An indoor robot signals with a light in each front corner of its base. This part closes the corner's opening and lets the light out to the front, to the side and upward.

Datum: the vertical axis of the rounded corner, at the height of the opening's lower edge.

- The opening spans 62 degrees. It runs from z = 0 up over the top edge and in to a radius of 63 mm. The cutter leaves its inner corners rounded, up to 1.5 mm.
- The surrounding shell is 3 mm thick. Outside, its radius is 72.3 mm at z = 0 and 72 mm at the top, z = 11, with an edge radius of 8 mm. The part must lie flush with it.
- The lamp behind reaches out to a radius of 61 mm and up to z = 6.
- It gets wiped with cleaner and knocked by chairs.
- 1,000 a year, the same for left and right.

Light must pass and chairs must not break it, so the lens is tinted polycarbonate. At 1,000 a year an injection mould is reasonable, and it gives the curved section and a clear surface in one step.

The lens simply continues the shell: same outer line, same 8 mm edge, same 3 mm wall. The inner edge radius is 5 mm, which keeps the wall even round the bend and avoids a sink mark there. Inside, the upright wall stands at a radius of about 69 mm, 8 mm clear of the lamp.

It sits edge to edge in the opening, where it can be bonded. The rim starts at a radius of 63.1 mm and the arc spans 61.7 degrees near its foot, so there is 0.1 mm at the rim and 0.15 degrees at each end. Both ends have 1 degree of draft. The two corners at the rim are rounded to 1.6 mm, or they would ride on the corners that the cutter leaves.

The two corners at the foot are rounded to 1.6 mm too. With only 0.19 mm of room at each end, sharp ones would ride on a cutter's corner of 1.5 mm, and the lens would then stand 0.8 mm too high to lie flush.

The model, in FreeCAD:

```python
"""Lamp lens. Carries the shell's own section round the corner. Origin: the corner's middle, level with the seat."""

import math
import FreeCAD as App
import Part
from FreeCAD import Vector

SIDES = (1, -1)  # left, right
BASE_TOP = 202
BASE_R = 72
BASE_EDGE = 8
BASE_DRAFT, SHELL_T = 1.5, 3
LENS_ANGLE, LENS_R, LENS_Z = 62, 63, 191  # corner lamps


def tan(degrees):
    return math.tan(math.radians(degrees))


def flare(z):
    """How far the base shell stands out at this height, beyond its top."""
    return (BASE_TOP - z) * tan(BASE_DRAFT)


high = BASE_TOP - LENS_Z


def skin(inset):
    """One side of the section, from the foot over the rounded edge to the rim."""
    radius = BASE_EDGE - inset
    foot = Vector(BASE_R - inset + flare(LENS_Z), 0, 0)
    corner = Vector(BASE_R - inset, 0, high - inset)
    rim = Vector(LENS_R + 0.1, 0, high - inset)
    down = (foot - corner).normalize()
    reach = radius * math.tan((math.pi / 2 - math.atan2(down.x, -down.z)) / 2)  # corner to tangent point
    start = corner + down * reach
    end = corner - Vector(reach, 0, 0)
    centre = end - Vector(0, 0, radius)
    middle = centre + (corner - centre).normalize() * radius
    return foot, rim, [
        Part.makeLine(foot, start),
        Part.Arc(start, middle, end).toShape(),
        Part.makeLine(end, rim),
    ]


outer_foot, outer_rim, outer = skin(0)
inner_foot, inner_rim, inner = skin(SHELL_T)
edges = outer + [Part.makeLine(outer_rim, inner_rim)] + inner[::-1] + [Part.makeLine(inner_foot, outer_foot)]
section = Part.Face(Part.Wire(edges))
section.rotate(Vector(0, 0, 0), Vector(0, 0, 1), 0.1 - LENS_ANGLE / 2)
lens = section.revolve(Vector(0, 0, 0), Vector(0, 0, 1), LENS_ANGLE - 0.2)

for side in SIDES:  # draft on the ends
    waste = Part.makeBox(100, 50, 100, Vector(0, 0 if side > 0 else -50, -50))
    waste.rotate(Vector(0, 0, 0), Vector(1, 0, 0), side)
    waste.rotate(Vector(0, 0, 0), Vector(0, 0, 1), side * (LENS_ANGLE / 2 - 0.15))
    lens = lens.cut(waste)

lens = lens.makeFillet(1.6, [
    e for e in lens.Edges
    if e.BoundBox.ZLength > SHELL_T / 2 and all(math.hypot(v.X, v.Y) < LENS_R + 1 for v in e.Vertexes)
])  # clears the cutter's corners at the rim
lens = lens.makeFillet(1.6, [
    e for e in lens.Edges
    if e.BoundBox.ZMax < 0.01 and isinstance(e.Curve, Part.Line)
])  # and at the foot

result = lens
Part.show(result)
```
